- This leg carries the left end of a pool robot's lifting handle on the curved shell.
- Datum: robot's middle at the level of the tracks' tread, 4.6 above the floor; x forward, y left, z up, in mm.
- Top: the grip's cap sits on a level joint at z 204, x -172 to -128, y 104 to 133, corners of radius 14.
- One 4.8 mm screw ties cap and shell together. Its axis passes (-152,119,204) and leans 40° from upright, rearward as it rises. The cap's boss, 9.8 across at its tip, reaches 14 down this axis. The shell has a flat seat, 16 across seen from above, square to the axis, 46.5 down it.
- The shell's surface around the seat is supplied, and must not be dented by the load.
- At the foot's outer rim the shell has a shallow dimple, cut by a ball of radius 4.5 about (-120,172,149.5). The foot leaves it open.
- Load: 200 N lifts the handle; with the hand off centre this leg takes 150 N upward.
- Sun, chlorine and salt water.
- Needed: 3,000 a year.

With 150 N upward on an axis that leans 40 degrees, 115 N pulls along the screw and 96 N pushes the leg forward. Over 46.5 mm that push makes about 4,500 N mm at the shell. An oval foot, 104 × 76 mm seen along the screw, reaches some 60 mm ahead of it, but its lip is only 1.6 mm thick and stands over 20 mm out from the leg's wall, so it bends before it bears much. The wall itself meets the shell about 33 mm ahead of the screw, once the foot's play of 0.25 mm has closed. So tipping adds about 135 N to the screw, which then carries about 250 N, and the wall's round front presses on the shell with those 135 N. Even on a patch of only 10 × 3 mm that is 4.5 N/mm², about a tenth of what the shell's ASA yields at, so it leaves no dent.

The leg is a hollow ASA moulding with a wall of about 2.5 mm. A tube inside it runs from the shell's seat to just under the joint. The screw clamps this tube, so the thin skin isn't squeezed. Its top is a socket 14 mm deep for the cap's boss, which takes the sideways push.

The leg widens toward the foot all round, and bore and socket lie along the same lean, so they can leave the mould in one direction. The foot's edge is 1.6 mm thick, with its lower rim rounded by 0.35 mm.

The part in CadQuery (millimetres):

```python
"""Left handle leg."""

import math
import cadquery as cq

HALF_L = 210
END_LEAN = 2
SIDE_Y, SIDE_BOW = 206, 3
SEAM_TOP = 110
SEAM_R = 170
SEAM_ANGLE = 20
STATIONS = (-210, -170, -100, 0, 100, 170, 210)
SHOULDER_Y = (201, 196, 189, 185, 190, 198, 202)
SHOULDER_Z = (89, 113, 157, 194, 177, 131, 91)
SHOULDER_R = (15, 22, 34, 44, 39, 27, 17)
CROWN = (3, 3, 7, 10, 10, 12, 13)
HUMP_X, HUMP_L, HUMP_Y, HUMP_H, HUMP_EDGE, HUMP_FADE = -60, 128, 173, 25, 8, (20, -150)
HOLLOW_X, HOLLOW_L, HOLLOW_Y, HOLLOW_DEPTH, HOLLOW_HORN = -123, 33, 79, 6, 30
SCOOP_X, SCOOP_Y, SCOOP_DEPTH = (130, 165, 198), 90, 5
THIN = 2.5
PLAY = 0.25
THIN_R = THIN / 2
FEATHER_R = 0.35
LINE_W = 1.2
LINE_DEPTH = 0.5
RAKE = 40
GRIP_Z = 204
GRIP_X = (-172, -128)
LEG_Y, LEG_R, LEG_FOOT_Z, LEG_FOOT_X, LEG_FOOT_Y = (104, 133), 14, 134, (-137, 4), (102, 178)
FOOT_AT, FOOT_L, FOOT_W, FOOT_T, FOOT_NOTCH = (26.5, 137), 52, 38, 1.6, (-120, 172, 149.5)
FOOT_TURN = 12
LEG_SEAM = 4
TIE_AT = (-152, 119)
TIE_SOCKET = 14
TIE_SEAT = 46.5
RAKED = cq.Plane(origin=(0, 0, 0), xDir=(math.cos(math.radians(RAKE)), 0, math.sin(math.radians(RAKE))), normal=(-math.sin(math.radians(RAKE)), 0, math.cos(math.radians(RAKE))))


def tan(degrees):
    return math.tan(math.radians(degrees))


def block(x0, x1, y0, y1, z0, z1, plane="XY"):
    return (
        cq.Workplane(plane)
        .workplane(offset=z0)
        .moveTo((x0 + x1) / 2, (y0 + y1) / 2)
        .rect(x1 - x0, y1 - y0)
        .extrude(z1 - z0)
    )


def through(stations, rows, x):
    """Each row's value at x, on the smooth curve through its values at the stations."""
    shares = [math.prod((x - b) / (a - b) for b in stations if b != a) for a in stations]
    return [sum(s * v for s, v in zip(shares, row)) for row in rows]


def faired(corners, t):
    """The point at t (0 to 1) of the cubic spline that is drawn inside these corners."""
    spans = len(corners) - 3
    k = min(max(int(t * spans), 0), spans - 1)
    knots = [min(max(i - 3, 0), spans) / spans for i in range(k, k + 8)]
    p = [complex(*c) for c in corners[k:k + 4]]
    for level in (1, 2, 3):
        p = [a + (b - a) * (t - knots[j + level]) / (knots[j + 4] - knots[j + level]) for j, (a, b) in enumerate(zip(p, p[1:]))]
    return p[0].real, p[0].imag


def ease(v):
    v = min(max(v, 0), 1)
    return v * v * (3 - 2 * v)


def steps(a, n, b):
    """Values from a to b in n steps."""
    return [a + (b - a) * k / n for k in range(n)] + [b]


def seam(x):
    """Height of the arched joint between shell and side panel."""
    on_arc = min(abs(x), SEAM_R * math.sin(math.radians(SEAM_ANGLE)))
    return SEAM_TOP - SEAM_R + math.sqrt(SEAM_R ** 2 - on_arc ** 2) - (abs(x) - on_arc) * tan(SEAM_ANGLE)


def flank(x):
    return SIDE_Y + SIDE_BOW * (1 - (x / HALF_L) ** 2)


def deck(x, t):
    """The shell's section at x, from the crown (t = 0) to the seam (t = 1), with the hump, the hollow under the handle and the scoop under the hood."""
    y, z, r, crown = through(STATIONS, (SHOULDER_Y, SHOULDER_Z, SHOULDER_R, CROWN), x)
    w, foot = flank(x), seam(x)
    rise = 0.4 * (z - r - foot)
    y, z = faired([(0, z + crown), (0.35 * y, z + crown), (y - 1.3 * r, z + 0.55 * crown), (y, z), (w - 0.4 * (w - y), z - r), (w - 0.04 * rise, foot + rise), (w, foot)], t)
    inside = HUMP_L * (1 - ((max(HUMP_X - x, 0) / HUMP_L) ** 3 + (y / HUMP_Y) ** 4) ** (1 / 3))
    z += HUMP_H * ease((HUMP_FADE[0] - x) / (HUMP_FADE[0] - HUMP_FADE[1])) * (1 - (1 + math.exp(inside / 2)) ** (-2 / HUMP_EDGE))
    horn = HOLLOW_HORN / 2 * min(abs(y) / HOLLOW_Y, 1.2) ** 2
    z -= HOLLOW_DEPTH * ease((HOLLOW_L + horn - abs(x - HOLLOW_X - horn)) / 18 + 0.2) * ease((HOLLOW_Y - abs(y)) / 16 + 0.15)
    z -= SCOOP_DEPTH * ease((x - SCOOP_X[0]) / (SCOOP_X[1] - SCOOP_X[0])) * ease((SCOOP_X[2] - x) / 20) * ease((SCOOP_Y - abs(y)) / 20)
    return x, y, z


def sunk(surface, x, t, depth):
    """y and z of the point that lies depth under the surface, in the section at x."""
    at, h = x, 1e-3
    for _ in range(3):
        p, a, b = surface(at, t), surface(at + h, t), surface(at, t + h / 10)
        (ay, az), (by, bz) = ((a[1] - p[1]) / h, (a[2] - p[2]) / h), (b[1] - p[1], b[2] - p[2])
        n = (ay * bz - az * by, -bz, by)
        n = [v / math.hypot(*n) for v in n]
        y, z, at = p[1] - depth * n[1], p[2] - depth * n[2] + (at - x - depth * n[0]) * n[0] / max(n[2], 0.3), x + depth * n[0]
    return y, z


def curve(points):
    return cq.Edge.makeSpline([cq.Vector(*p) for p in points], parameters=list(range(len(points))))


def sheet(sections):
    """A smooth face lofted through open sections."""
    wires = [cq.Wire.assembleEdges([curve(points)]) for points in sections]
    return cq.Workplane(obj=cq.Solid.makeLoft(wires)).faces("%BSPLINE").val()


def leaned(x, y, z):
    return x - (x / HALF_L) ** 9 * tan(END_LEAN) * (z - seam(HALF_L)), y, z


def under(depth, x0, x1, t0, t1, step=5):
    """All that lies under a patch of the deck, from depth down."""
    sections = [
        [leaned(x, *sunk(deck, x, t, depth)) for t in steps(t0, round((t1 - t0) * 50), t1)]
        for x in steps(x0, max(round((x1 - x0) / step), 4), x1)
    ]
    return cq.Solid.extrudeLinear(sheet(sections), cq.Vector(0, 0, -260))


def under_foot(depth):
    return under(depth, -175, 15, 0.08, 0.62)


def tie(down):
    """A point on the handle's tie screw, so far down from the grip's joint face."""
    return cq.Vector(TIE_AT[0], TIE_AT[1], GRIP_Z) - RAKED.zDir * down


def turned(*profile):
    """A body of revolution about the tie screw, through (radius, height)."""
    return (
        cq.Workplane(cq.Plane(origin=tie(0), xDir=RAKED.xDir, normal=(0, -1, 0)))
        .polyline(profile)
        .close()
        .revolve(360, (0, 0, 0), (0, 1, 0))
    )


def leg_form(inset, corner=0.0):
    sections = []
    for z, (x0, x1), (y0, y1), r in ((GRIP_Z, GRIP_X, LEG_Y, LEG_R), (LEG_FOOT_Z, LEG_FOOT_X, LEG_FOOT_Y, 2.5 * LEG_R)):
        x0, x1, y0, y1 = x0 + 1.15 * inset, x1 - 2.1 * inset, y0 + inset, y1 - 1.2 * inset
        section = cq.Sketch().rect(x1 - x0, y1 - y0).vertices().fillet(r - 1.2 * inset)
        sections.append(section.moved(cq.Location(cq.Vector((x0 + x1) / 2, (y0 + y1) / 2, z))))
    made = cq.Workplane("XY").placeSketch(*sections).loft(ruled=True)
    if inset:
        made = made.cut(block(-200, 50, 0, 250, GRIP_Z - inset, GRIP_Z + 10))
    if corner:
        made = made.faces(">Z").edges().fillet(corner)
    return made


def leg_socket():
    return turned((0, -TIE_SEAT - 1), (2.7, -TIE_SEAT - 1), (3.1, -TIE_SOCKET), (5.1, -TIE_SOCKET), (5.3, 8), (0, 8))


def make_handle_leg_left():
    outline = (
        cq.Workplane(RAKED)
        .workplane(offset=160)
        .moveTo(*FOOT_AT)
        .ellipse(FOOT_L, FOOT_W, rotation_angle=FOOT_TURN)
        .extrude(120)
    )
    leg = (
        outline.intersect(cq.Workplane(obj=under_foot(-FOOT_T - PLAY)))
        .union(leg_form(0))
        .intersect(outline)  # the leg ends at the foot's rim
        .cut(leg_form(THIN, THIN_R))
        .cut(cq.Workplane(obj=under_foot(-PLAY)))
    )

    sole, instep = (
        max((f for f in leg.faces().vals() if s * f.normalAt().dot(RAKED.zDir) > 0.5), key=lambda f: f.Area())
        for s in (-1, 1)
    )
    leg = leg.newObject(instep.innerWires()[0].Edges()).fillet(THIN_R)
    rim = sole.outerWire().Edges()
    leg = leg.edges().filter(lambda e: any(e.isSame(r) for r in rim)).fillet(FEATHER_R)

    line = (
        block(LEG_SEAM - LINE_W / 2, LEG_SEAM + LINE_W / 2, TIE_AT[1], SIDE_Y, 150, 300, RAKED)
        .cut(leg_form(LINE_DEPTH))
        .cut(cq.Workplane(obj=under_foot(-FOOT_T - PLAY - 1)))
    )
    leg = leg.cut(line)

    tube = (
        turned((0, -TIE_SEAT), (4.8, -TIE_SEAT), (5.2, -TIE_SOCKET - THIN), (7.2, -TIE_SOCKET - THIN), (7.45, 8), (0, 8))
        .edges(cq.selectors.RadiusNthSelector(1))
        .fillet(THIN_R)
        .intersect(block(-200, 0, 0, 200, 0, GRIP_Z - 1))
    )
    # the tube's root, under the top of the leg
    root = tie(THIN)
    leg = (
        leg.union(tube)
        .edges(
            cq.selectors.BoxSelector(
                (root.x - 12, root.y - 9, GRIP_Z - THIN - 0.5),
                (root.x + 12, root.y + 9, GRIP_Z - THIN + 0.5),
                boundingbox=True,
            )
        )
        .fillet(THIN_R)
    )

    notch = (
        cq.Workplane(cq.Plane(origin=cq.Vector(*FOOT_NOTCH) - RAKED.zDir * 8, xDir=RAKED.xDir, normal=RAKED.zDir))
        .circle(9 / 2)
        .extrude(20)
    )
    return leg.cut(leg_socket()).cut(notch)


result = make_handle_leg_left()
```
